- Sole of a two-legged robot that walks by tipping from foot to foot.
- Datum: the point on the floor below the ankle axis; x fore and aft, y outward.
- Ankle axis: along x, 19 mm above the floor. The other ankle is 56 mm inward.
- Each leg also turns at its hip, about the vertical through the datum, up to 30° either way from straight ahead. The controller never turns both toes, or both heels, fully inward at once.
- An upright servo frame stands on the sole, its base 14 mm below the axis. It is 10 mm thick along x, with a tenon 36 mm long across, 4.3 mm deep, centred on (0, 10).
- Standing on this foot alone, the robot's weight of 5.4 N acts inward of the ankle, so the sole must reach at least 15 mm inward.
- To tip the robot, the foot tilts 15° and its outer edge pushes with up to 2.7 N, until the ankle axis is about 33 mm up.
- Outward room: 65 mm. Level, dry floors.
- 40 a year, left and right.

The frame's base is 5 mm above the floor, which sets the sheet: 5 mm birch plywood, laser-cut. The frame's tenon is glued into a mortise of 10.3 × 36.3 mm and ends 0.7 mm above the floor, so it never rocks the foot.

The outer edge is straight, 53 mm from the ankle. Tilted 15°, it lies 19 cos 15° + 53 sin 15° = 32 mm below the axis, 1 mm short of the push asked for; the standing ankle makes up the rest. Reaching further out would raise the ankle's torque, now 2.7 N × 53 mm = 0.14 N·m.

Inward, the sole reaches 16 mm and still leaves 24 mm between the two feet when both point straight ahead. From there the edge tapers 11° toward toe and heel, with a 60 mm radius at the middle. The taper and the round corners make room for the turning hips: turned in by 30°, a toe or heel reaches 28 mm inward, half the way to the other ankle. Two toes or two heels fully inward at once would just touch, so the feet rely on the controller to rule that out. The foot is 116 mm long, for balance fore and aft, and its corners have a 27 mm radius.

Toe and heel are alike, so one shape serves both sides.

The part in CadQuery (millimetres):

```python
"""Foot. y runs outward from the ankle axis; toe and heel are alike, so one shape serves both sides."""

from math import radians, tan
import cadquery as cq

LEG_PLY = 5                          # legs and feet
PLAY = 0.3                           # of a tab in its slot
SERVO_L = 40
SERVO_SHAFT_IN = 10                  # shaft from the case's end
SERVO_MID = SERVO_L / 2 - SERVO_SHAFT_IN
FOOT_L, FOOT_OUT, FOOT_IN = 116, 53, 17
FOOT_TAPER = 11                      # degrees, of the inner edge toward toe and heel
FOOT_R, FOOT_INSTEP_R = 27, 60
FRAME_TENON = (36, 4.3)              # ends short of the sole's underside

narrow = FOOT_L / 2 * tan(radians(FOOT_TAPER)) - FOOT_IN
sole = [(0, -FOOT_IN), (FOOT_L / 2, narrow), (FOOT_L / 2, FOOT_OUT), (-FOOT_L / 2, FOOT_OUT), (-FOOT_L / 2, narrow)]
mortise = (                          # mortise for the frame
    cq.Workplane("XY")
    .center(0, SERVO_MID)
    .rect(2 * LEG_PLY + PLAY, FRAME_TENON[0] + PLAY)
    .extrude(LEG_PLY)
)
foot = (
    cq.Workplane("XY")
    .polyline(sole).close()
    .extrude(LEG_PLY)
    .edges("|Z and (not <Y)").fillet(FOOT_R)
    .edges("|Z and <Y").fillet(FOOT_INSTEP_R)
    .cut(mortise)
)

result = foot
```
